From the outside of the left hip to the front of the thigh: that is the way this lever carries a walking aid's push. It goes round a thigh of up to 590 mm without touching it.

Datum is the hip axis, with the leg straight down. At the top the lever lies against the outer face of a hinge block. The block's eye stands out from that face down to 45.2 mm below the axis, and the lever starts under it. The block has two 4 mm dowels on its centreline, 49.5 and 70.5 mm below the axis. Its four 4.5 mm screw holes lie 51.5 and 68.5 mm below, 7.5 mm either side.

At the bottom it holds the block on which the thigh cuff tilts, 28 mm wide. The block's middle is 226 mm below the axis, 115 mm forward and 132 mm inboard of the hinge block's face. An oval plug of 34 x 13 mm, upright, locates it from the front.

The cuff pushes with up to 108 N fore and aft at the peak. Any hinge block must fit any lever. Rain and sweat reach it. 2,000 a year.

Side of the hip to front of the thigh is a quarter turn, so one flat blank, cut by laser and rolled through 90°, does it without a joint. The inside radius is 101 mm; a 590 mm thigh has about 94.

I take 5 mm 6061-T6. The cuff's 108 N acts up to 137 mm inboard, which makes 15 Nm. Even if all of it bends a band 30 mm wide across its thickness, that is 14,800 / 125 = 118 MPa, against a yield of about 275.

The blank starts 27 mm wide at the hinge block, sweeps down and forward, then turns down into a flat tip 28 mm wide. The tip's oval window, 34.5 x 13.5 mm, leaves 0.25 mm round the plug and 7.25 mm of metal each side.

The dowels, 21 mm apart, take the torque: about 900 N each, some 50 MPa on the hole. Their holes are reamed in a jig to a position of 0.04 mm. With two round holes that isn't enough for levers to interchange: with the same tolerance on the hinge block, the two pitches can differ by 0.08 mm, and 4.02 mm holes give the dowels only 0.02 mm. So the lower hole is milled out to a slot along the centreline, 4.02 mm wide and 4.4 mm long. That gives its dowel 0.2 mm either way, and still 0.15 mm if the slot is cut 0.1 mm short; it still takes the torque, which pushes across it. Four M4 threads hold the faces together, and powder coat keeps off sweat. The face on the hinge block and its six holes are masked, since a coat of some 0.08 mm would keep the dowels out.

The model, in CadQuery:

```python
"""Left lever. The origin is on the hip axis, in the lever's outer face; x is forward, y up, z inboard."""

import math
import cadquery as cq

LEFT = -1
TIGHT = 0.02
DOWEL_D = 4
DOWEL_SLOT = 4.4  # length of the lower dowel's hole
HINGE_AT = 38
BLADE_T, BLADE_FROM, ROLL_FROM, ROLL_R = 5, 45.5, 14, 101
TIP_IN, TIP_W, TIP_END, CUFF_AT = 137, 28, 253, 226
ROOT_SCREWS, ROOT_DOWELS = [(x, y) for x in (13.5, 30.5) for y in (-7.5, 7.5)], [(11.5, 0), (32.5, 0)]  # in the hinge block, from its pin
OVAL_L = 34
OVAL_W = 13
OVAL_PLAY = 0.25
sin, cos, tan = (lambda a, f=f: f(math.radians(a)) for f in (math.sin, math.cos, math.tan))

ROLL_OUTER = ROLL_R + BLADE_T
ROLL_LENGTH = math.radians(90) * (ROLL_R + 0.5 * BLADE_T)  # of the blank, in the quarter turn
ROLL_END = ROLL_FROM + ROLL_LENGTH


def outline(corners):
    """The edges through corners (x, y, radius)."""
    points = [cq.Vector(x, y, 0) for x, y, _ in corners]
    spans = []
    for (_, _, r), before, p, after in zip(corners, points[-1:] + points, points, points[1:] + points[:1]):
        a, b = (before - p).normalized(), (after - p).normalized()
        half = math.degrees(a.getAngle(b)) / 2
        spans.append((p + a * (r / tan(half)), p + (a + b).normalized() * (r / sin(half) - r), p + b * (r / tan(half))))
    edges = []
    for (start, middle, end), (following, _, _) in zip(spans, spans[1:] + spans[:1]):
        edges.append(cq.Edge.makeThreePointArc(start, middle, end))
        if (following - end).Length > 1e-6:
            edges.append(cq.Edge.makeLine(end, following))
    return edges


def height(edge, x):
    """Where a line or an arc of a flat outline passes x."""
    a, b = edge.startPoint(), edge.endPoint()
    if edge.geomType() == "LINE":
        return a.y + (b.y - a.y) * (x - a.x) / (b.x - a.x)
    centre = edge.arcCenter()
    return centre.y + math.copysign(math.sqrt(max(edge.radius() ** 2 - (x - centre.x) ** 2, 0)), edge.positionAt(0.5).y - centre.y)


def on_blade(side, x, y):
    """A hole of the hinge block, in the lever's blank; left and right levers use the same block, so its pattern is even about its middle."""
    return (y, side * (HINGE_AT + x))


def lever_blank(side):
    tip_middle = ROLL_END + TIP_IN - ROLL_OUTER
    inner, outer = tip_middle + TIP_W / 2, tip_middle - TIP_W / 2
    corners = [(BLADE_FROM, 13, 1), (80, 24, 90), (130, 72, 90), (140, 135, 200), (149, 182, 150), (168, inner, 20), (TIP_END, inner, 13), (TIP_END, outer, 13), (187, outer, 13), (171, 155, 80),
               (168, 84, 80), (122, 18, 160), (76, -17.5, 50), (BLADE_FROM, -14, 1)]
    return [(u, side * v, r) for v, u, r in corners]


def section(x, edges):
    """The blade's cross-section in the roll, at the blank's x between two edges."""
    low, high = sorted(height(e, x) for e in edges)
    angle = 90 * (x - ROLL_FROM) / ROLL_LENGTH
    corners = [(low, ROLL_OUTER), (high, ROLL_OUTER), (high, ROLL_R), (low, ROLL_R)]
    return cq.Wire.makePolygon([cq.Vector(ROLL_FROM + r * sin(angle), y, ROLL_OUTER - r * cos(angle)) for y, r in corners], close=True)


def rolled(edges):
    """The part of the blank that is rolled a quarter turn round the thigh, one loft between each two ends of its edges."""
    ends = sorted(e.endPoint().x for e in edges)
    marks = [ROLL_FROM]
    for x in ends:
        if marks[-1] + 1e-4 < x < ROLL_END - 1e-4:
            marks.append(x)
    marks.append(ROLL_END)
    parts = []
    for a, b in zip(marks, marks[1:]):
        sides = [e for e in edges if min(e.startPoint().x, e.endPoint().x) < (a + b) / 2 < max(e.startPoint().x, e.endPoint().x)]
        steps = max(2, math.ceil(90 * (b - a) / ROLL_LENGTH / 8))
        parts.append(cq.Solid.makeLoft([section(a + (b - a) * k / steps, sides) for k in range(steps + 1)]))
    return parts


side = LEFT

edges = outline(lever_blank(side))
blank = cq.Workplane("XY").newObject([cq.Wire.assembleEdges(edges)]).toPending().extrude(BLADE_T)

# the flats before and after the roll
root = blank.intersect(cq.Workplane("YZ", origin=(ROLL_FROM, 0, 0)).rect(800, 800).extrude(-200))
tip = (
    blank.intersect(cq.Workplane("YZ", origin=(ROLL_END, 0, 0)).rect(800, 800).extrude(200))
    .translate((-ROLL_END, 0, 0))
    .rotate((0, 0, 0), (0, 1, 0), -90)
    .translate((ROLL_FROM + ROLL_OUTER, 0, ROLL_OUTER))
)
blade = root.solids().val().fuse(*rolled(edges), tip.solids().val(), glue=True, tol=1e-4)

# The oval in the tip
window = (
    cq.Workplane("YZ", origin=(ROLL_FROM + ROLL_R - 1, side * CUFF_AT, TIP_IN))
    .slot2D(OVAL_L + 2 * OVAL_PLAY, OVAL_W + 2 * OVAL_PLAY)
    .extrude(BLADE_T + 2)
)

# The lower dowel's hole is long along the centreline, since the dowels' pitch strays from block to block; a countersink leads the dowel in.
lever = (
    cq.Workplane("XY", origin=(0, 0, BLADE_T))
    .newObject([blade])
    .pushPoints([on_blade(side, *spot) for spot in ROOT_SCREWS])
    .hole(4)
    .pushPoints([on_blade(side, *ROOT_DOWELS[0])])
    .cskHole(DOWEL_D + TIGHT, DOWEL_D + 0.5, 90)
    .pushPoints([on_blade(side, *ROOT_DOWELS[1])])
    .cskHole(DOWEL_D / 2, DOWEL_SLOT + 0.3, 90)
    .pushPoints([on_blade(side, *ROOT_DOWELS[1])])
    .slot2D(DOWEL_SLOT, DOWEL_D + TIGHT, 90)
    .cutBlind(-(BLADE_T + 1))
    .cut(window)
)

result = lever
```
